Under the front of a spraying drone's frame, one part carries the front legs, pumps and electronics. Positions are (side, forward) in mm from the centre line, level with the rearmost frame screws.

- Frame joints above, M5: (±157,0), (±122,44.4), (±92,44.4).
- Leg sockets below, M8: (±113.3,87.7); 245 N each on landing.
- Two 0.4 kg pumps below, M4: ±26 and ±62 at 8 and 60.
- Flow meter below, M4: (±32,105). Nose housing below, M4: ±72 at 142 and 182.
- On top, M3 studs and screws: controller mounts ±44 at 170 and 208; receiver 77 and 111 at 120; canopy posts (±54,223), (±121,137).
- Cables rise from a circuit board within ±48, 140 to 156 forward. Others pass at (±66,88) and (−10,104).
- A 6 mm dowel in each joint is punched out from below at (±136.6,57.3).
- The tank stands 20 mm behind the datum.
- 1,200 a year; hosed daily.

Everything here bolts to one level face, so a flat plate does the job without bends or welds. I choose 6061, 6.35 mm thick. That gives the M3 holes two diameters of thread in the plate itself, so the controller mounts, receiver and canopy posts need no nuts.

The outline and windows are laser cut, which needs no tool at 1,200 a year. So are the 9 mm holes for the leg screws. The smaller holes are narrower than the plate is thick, where a laser cuts a rough hole, so they are drilled in a jig and tapped where needed.

There are four windows. The front one, 104 × 23 mm, passes all the leads of the circuit board; the middle one takes the meter's lead, and one on each side takes a pump's. All have 5 mm corners, which avoid sharp notches. Two 3.4 mm holes let a punch reach the dowels without taking the plate off. The plate is anodised after drilling, so the holes are protected too.

The model, in FreeCAD:

```python
"""Nose plate, its underside at z = 0.

x is the brief's side, plus to the left. The nose points toward -y, and the brief's datum lies at y = -152, so a place f forward of it is at y = -152 - f.
The frame joints are the hinge blocks of the rotor arms.
"""

from math import cos, radians, sin, tan
import FreeCAD as App
import Part
from FreeCAD import Vector

LEFT, RIGHT = 1, -1  # the two sides
SIDES = (LEFT, RIGHT)
CLEAR = {3: 3.4, 4: 4.5, 5: 5.5, 8: 9}
ROOT_X, ROOT_Y = 167, -188  # where a rotor arm's axis meets its hinge block
SWEEP = 41  # a rotor arm's angle from the cross axis, in degrees
LATCH_Y = 36
ROLLER_X = -9
PLATE_BOLTS = [(-45, 8.4), (-75, 8.4), (-10, -36)]
PLATE_T = 6.35
NOSE_PLATE = [(53, -382), (61, -372), (80, -345), (128, -291), (129, -222), (146, -206), (166, -160), (166, -143), (146, -143), (138, -180), (84, -180), (72, -152)]
NOSE_WINDOWS = [(-52, 52, -311, -288), (-22, 22, -266, -224), (44, 92, -260, -220), (-92, -44, -260, -220)]
LEG_PATH = [(112, -237), (157, -329)]  # a leg's top and its knee, in plan
SOCKET_SHIFT = 3
CANOPY_POSTS = {"Short post": (54, -375), "Long post": (121, -289)}  # x, y
NOSE_BOLTS = [(72, -334), (72, -294)]
TRAY_AT = (0, -341)
DAMPERS = (44, 19)
RECEIVER_AT = (94, -272)
RECEIVER_EARS = 17
PUMP_AT = (6, -186)
PUMP_FEET = (20, 56)
PUMP_FOOT_Y = 26
METER_AT = (0, -261)
METER_HANGERS = (32, 4)


def both(half):
    """A whole outline from its left half."""
    return [*half, *((-x, y) for x, y in reversed(half))]


def ring(outline, radius):
    """An outline, its corners rounded."""
    corners = [Vector(x, y, 0) for x, y in outline]
    bends = []
    for before, corner, after in zip(corners[-1:] + corners[:-1], corners, corners[1:] + corners[:1]):
        come = (corner - before).normalize()
        go = (after - corner).normalize()
        half = come.getAngle(go) / 2
        reach = radius * tan(half)
        middle = corner + (go - come).normalize() * (radius / cos(half) - radius)
        bends.append((corner - come * reach, middle, corner + go * reach))
    edges = []
    for bend, following in zip(bends, bends[1:] + bends[:1]):
        edges += [Part.Arc(*bend).toShape(), Part.makeLine(bend[2], following[0])]
    return Part.Wire(edges)


def oblong(x0, x1, y0, y1):
    return [(x0, y0), (x1, y0), (x1, y1), (x0, y1)]


def slab(outline):
    return Part.Face(ring(outline, 5)).extrude(Vector(0, 0, PLATE_T))


def four(x, y):
    return [(i * x, j * y) for j in (1, -1) for i in (1, -1)]


def mirrored(points):
    return [(side * x, y) for side in SIDES for x, y in points]


def at_corner(x, y):
    return ROOT_X + x, ROOT_Y - y


def socket_screw():
    top, knee = [Vector(x, y, 0) for x, y in LEG_PATH]
    place = top + (knee - top).normalize() * SOCKET_SHIFT
    return place.x, place.y


def along_arm(x, y):
    """A point of an arm's axes, in its hinge block's."""
    a = radians(SWEEP)
    return x * cos(a) - y * sin(a), x * sin(a) + y * cos(a)


PLATE_HOLES = mirrored([at_corner(x, y) for x, y in PLATE_BOLTS])
DAMPER_HOLES = [(TRAY_AT[0] + x, TRAY_AT[1] + y) for x, y in four(*DAMPERS)]
RECEIVER_HOLES = [(RECEIVER_AT[0] + k * RECEIVER_EARS, RECEIVER_AT[1]) for k in (1, -1)]
PUMP_HOLES = mirrored([(PUMP_AT[0] + x, PUMP_AT[1] + k * PUMP_FOOT_Y) for x in PUMP_FEET for k in (1, -1)])
METER_HOLES = mirrored([(METER_HANGERS[0], METER_AT[1] + METER_HANGERS[1])])


def plate_holes():
    """The clearance holes and the tapped ones, each as (x, y, d)."""
    holes = [(*p, CLEAR[5]) for p in PLATE_HOLES] + [(*p, CLEAR[8]) for p in mirrored([socket_screw()])]
    holes += [(*p, CLEAR[3]) for p in mirrored([at_corner(*along_arm(ROLLER_X, LATCH_Y))])]  # to punch out a joint's dowel
    holes += [(*p, CLEAR[4]) for p in mirrored(NOSE_BOLTS) + METER_HOLES + PUMP_HOLES]
    return holes, [(*p, 3) for p in DAMPER_HOLES + RECEIVER_HOLES + mirrored(CANOPY_POSTS.values())]


holes, taps = plate_holes()
cutters = [slab(oblong(*window)) for window in NOSE_WINDOWS]
cutters += [Part.makeCylinder(d / 2, PLATE_T, Vector(x, y, 0)) for x, y, d in holes + taps]

result = slab(both(NOSE_PLATE)).cut(cutters)
Part.show(result)
```
